The last part of a shock absorber's bump travel needs a soft end. The stop sits round the rod, against a flat 41.6 mm seat, which is the datum. A 12.5 mm slot runs through the seat, from the rod out to one side.

- The chromed rod is 12 mm across; its thread begins 1 mm behind the datum.
- A steel cup of 42 mm bore surrounds the first 18 mm.
- The damper's flat end washer starts 54 mm away and comes to 14 mm at full stroke. A hard blow brings it 6 mm nearer.
- Round that washer stands a rim with a 30 mm hole, 1.5 mm high. At the rod, a seal lip 16 mm across at its root stands 2 mm high and must not be pressed.
- Load at full stroke: about 1.5 kN, rising steeply after that, with a gentle start.
- It stays in place by itself, yet slides along the rod by hand for a spring change.
- Water, grit and oil mist reach it. 50,000 a year.

Rubber hardly changes volume, and this stop has to lose about half its length inside a cup. Microcellular polyurethane foam can do that, and it is moulded to shape in one shot.

The stop is 27 mm long. It meets the washer after 27 mm of travel and is crushed by 13 mm at full stroke. The nose tapers to 27 mm, so it enters the 30 mm rim and starts gently. The base is 41.5 mm across and almost fills the cup, which hoops it as it spreads and makes the force climb.

Only the first 8 mm of the bore grips the rod, at 11.5 mm. Beyond that it opens to 19 mm, to go round the seal lip and keep hand sliding easy. The lip's root is 16 mm across, so a 16 mm mouth would leave no gap: foam that spreads inward at all would press on the lip. At 19 mm the gap is 1.5 mm all round. Outer corners have 3 mm radii. Tests must show the load curve, that the crushed foam stays off the lip, and that the edges of the seat's slot don't cut the base.

CAD program (FreeCAD, mm):

```python
"""Bump stop. Its nose comes in softly; shut in the cup, it goes solid before the spring does."""

import FreeCAD as App
import Part
from FreeCAD import Vector

STOP_D = 41.5
STOP_L, STOP_TIP_D, STOP_BASE_L, STOP_R = 27, 27, 11, 3
STOP_BORE, STOP_GRIP, STOP_MOUTH = 11.5, 8, 19  # only the base grips the rod; the mouth clears the seal lip

bore, mouth, base, tip = STOP_BORE / 2, STOP_MOUTH / 2, STOP_D / 2, STOP_TIP_D / 2


def turned(profile):
    points = [Vector(r, 0, z) for r, z in profile]
    face = Part.Face(Part.makePolygon(points + points[:1]))
    return face.revolve(Vector(0, 0, 0), Vector(0, 0, 1), 360)


stop = turned([(0, 0), (base, 0), (base, STOP_BASE_L), (tip, STOP_L), (0, STOP_L)])
rims = [e for e in stop.Edges if isinstance(e.Curve, Part.Circle)]
stop = stop.makeFillet(STOP_R, rims)

rod_hole = turned([(0, 0), (bore, 0), (bore, STOP_GRIP), (mouth, STOP_GRIP + mouth - bore),
                   (mouth, STOP_L), (0, STOP_L)])

result = stop.cut(rod_hole)
Part.show(result)
```
